- Spreads the load of one pedestal leg on a concrete floor and holds it down. The pedestal carries a robot arm that tips it in every direction.
- Datum: the leg's centre line. The leg is a 152.4 mm square tube and stands on the plate.
- Load from the leg: up to 30 kN down, 20 kN up and about 4 kN sideways, reversing with each move.
- Held by bonded M20 floor anchors with 37 mm washers; a drill must reach their holes from above.
- On the side toward the pedestal's middle, a shelf 331 mm above the floor covers the inner corner.
- Room: at most 236 mm outward from the leg's centre.
- Indoor plant floor, dusty, sometimes hosed.
- 4,000 a year.

The leg pulls as well as pushes, so the plate has to reach past the tube far enough for anchors. A 300 mm square leaves 74 mm on each side and stays well inside the 236 mm limit.

The anchor holes are 26 mm, on a 230 mm square. That puts them 39 mm from the tube's faces, so a 37 mm washer still leaves 20 mm for the weld and a socket. There are three holes, not four: the inner corner lies under the shelf, where no drill gets in.

The floor is drilled through the holes, with the pedestal in place. A bonded M20 anchor needs a 22 to 25 mm hole in the concrete, depending on its make, and even a 22 mm masonry bit cuts a little over its size, so none would pass the usual 22 mm clearance hole. All of them pass 26 mm, which the washer still covers by 5.5 mm all round; the gap round each stud is filled with resin when it is set.

Thickness follows from the pull. If only two anchors carry 20 kN, each takes 10 kN at 39 mm from the tube. Over half the plate's width, 19.05 mm of S235 then sees about 43 MPa.

The blank is plasma-cut from plate with 12 mm corners. Its edges are ground to a 0.5 mm break, the holes are drilled in a jig, and it is painted with the welded frame.

The model, in CadQuery:

```python
"""Foot plate."""

import cadquery as cq

EDGE_BREAK = 0.5  # on the cut edges of plates that are too large to tumble
FOOT_T = 19.05
FOOT_W, ANCHOR_PITCH = 300, 230
ANCHOR_HOLE = 26  # passes the masonry bit for a bonded M20 anchor, 25 at most

ANCHORS = [(i * ANCHOR_PITCH / 2, j * ANCHOR_PITCH / 2) for i, j in ((-1, 1), (-1, -1), (1, -1))]

result = (
    cq.Workplane("XY")
    .box(FOOT_W, FOOT_W, FOOT_T, centered=(True, True, False))
    .edges("|Z")
    .fillet(12)
    .faces("|Z")
    .edges()
    .chamfer(EDGE_BREAK)
    .faces(">Z")
    .workplane(origin=(0, 0, FOOT_T))
    .pushPoints(ANCHORS)
    .hole(ANCHOR_HOLE)
)
```
